Two of these fasten the earth parts of a mains socket through its plastic floor and carry fault current from front to back.

- Measured from the front face of the stack, each passes an earth strip (0.7 mm), a metal spacer (1.5 mm) and a terminal tag (0.7 mm), all with 1.7 mm holes.
- A plug's face comes to rest 1.0 mm in front of the stack, and nothing may touch it.
- The rear is reached by a tool only before soft plastic is moulded over it.
- The joint must stay tight for life and conduct at least as well as a 1 mm² copper core.
- Closing it must not crack the plastic round the spacer.
- 200,000 a year.

Copper suits both jobs: it conducts well and flares at low force, which spares the plastic. The rivet is cold headed from 1.6 mm wire, 0.1 mm under the holes.

Its head is 3.3 mm across and 0.5 mm high, so it stays 0.5 mm clear of the plug. The tail is hollow, with a 1 mm bore, and only this thin wall has to be turned out behind the tag. Flared, it is 2.7 mm across and 0.3 mm thick. The bore goes just 0.4 mm into the 2.9 mm stack, so the shank stays solid through strip and spacer.

Even at the hollow the section is π/4 x (1.6² - 1²) = 1.2 mm², more than the earth core's.

The model, in CadQuery:

```python
"""Rivet."""

import cadquery as cq

FLOOR_T = 3.2
GROOVE_DEPTH = 1.7
BRIDGE_T = 0.7
RIVET_D = 1.6
RIVET_HEAD = (3.3, 0.5)
RIVET_BORE, RIVET_BORE_DEPTH, RIVET_FLARE = 1, 0.4, (2.7, 0.3)
SPACER_T = FLOOR_T - GROOVE_DEPTH
TAG_T = 0.7
RIVET_GRIP = BRIDGE_T + SPACER_T + TAG_T


def rivet_profile(*tail):
    """(r, z) round a semi-tubular rivet whose head bears on z = 0."""
    (head_d, head_h), floor = RIVET_HEAD, RIVET_GRIP - RIVET_BORE_DEPTH
    return [(0, -head_h), (head_d / 2 - 0.2, -head_h), (head_d / 2, 0.2 - head_h), (head_d / 2, 0), (RIVET_D / 2, 0),
            *tail, (RIVET_BORE / 2, tail[-1][1]), (RIVET_BORE / 2, floor), (0, floor)]


def make_rivet():
    r, end = RIVET_FLARE[0] / 2, RIVET_GRIP + RIVET_FLARE[1]
    return (
        cq.Workplane("XZ")
        .polyline(rivet_profile((RIVET_D / 2, RIVET_GRIP), (r, RIVET_GRIP), (r, end)))
        .close()
        .revolve(360, (0, 0, 0), (0, 1, 0))
    )


result = make_rivet()
```
